The cast can of a spring balancer is open at its rear, where springs and piston go in. We need a closure for that end, with a central way in for a spanner.

- Datum: the can's rear face and its axis. The flange is 350 mm across.
- Eight M10 threads lie on a 320 mm circle, the first at 22.5°.
- A rubber ring, 302 to 340 mm across, lies in a rebate of the flange. Round it a metal land from 342 to 350 mm takes the clamping.
- The piston stops 5 mm short of the land. Its four screw heads stand 10 mm further back, within a 50 mm circle.
- A separate dished cap closes the middle. Its foot covers 120 to 170 mm and has four 6.6 mm holes on a 150 mm circle, the first at 45°.
- No spring force reaches this part in use. The springs push the piston toward this end with 16 kN or more, and its four screws hold it to the rod.
- It keeps out dust and splashes. Output: 3,000 a year.

With no spring force to carry, this is a cover, and a flat ring does the job. I cut it by laser from 10 mm S235 plate, 350 mm outside to match the flange.

The piston's screw heads reach past the land, so a solid plate would be hit. A 120 mm opening clears them with room for a spanner, and is just as wide as the inside of the cap's foot. The cap's four M6 threads are tapped right through the plate, so its 10 mm give them ten turns and no nuts can fall among the springs.

The opening also lays bare the four screws that hold the piston against at least 16 kN of spring, and nothing about a bare plate would warn of it. So a polyester label of 100 x 50 mm is stuck onto the powder coating, midway between two outer screws. From the cap's foot to the circle inside the screw heads there are 67 mm, so it stays in full view with the cap on: "Springs under load. Hold the piston in a press before undoing its screws."

The thickness also keeps the rubber pressed between the screws, which stand 122 mm apart. Eight 11 mm holes take them. The plate seats metal to metal on the outer land, so tightening can't crush the rubber further.

The outer edge gets a 0.5 mm chamfer on the mill, since hands and hoses pass there. Powder coating finishes it.

The part in CadQuery (millimetres):

```python
"""Balancer end plate. z runs along the can's axis, into the can; the can's rear face lies at z = -131.6, and CAN_REAR is the floor of its rebate."""

import cadquery as cq

LEAD_IN = 0.5
CLEARANCE = {10: 11}  # ISO 273, medium

GASKET = 1.6
CAN_REAR = -130
CAN_FLANGE = 350
END_BOLTS_GRIP = 10 + GASKET
END_FACE = CAN_REAR - END_BOLTS_GRIP
END_OPENING = 120  # lays bare the piston's screws, so a warning label is stuck on outside the cap's foot

result = (
    cq.Workplane("XY", origin=(0, 0, END_FACE))
    .circle(CAN_FLANGE / 2)
    .extrude(END_BOLTS_GRIP - GASKET)
    .faces("<Z")
    .edges()
    .chamfer(LEAD_IN)
    .faces("<Z")
    .workplane(origin=(0, 0, END_FACE))
    .tag("end_face")
    .hole(END_OPENING)
    # END_BOLTS: M10, clear
    .workplaneFromTagged("end_face")
    .polarArray(320 / 2, 22.5, 360, 8)
    .hole(CLEARANCE[10])
    # END_CAP_BOLTS: M6, tapped through
    .workplaneFromTagged("end_face")
    .polarArray(150 / 2, 45, 360, 4)
    .hole(6)
)
```
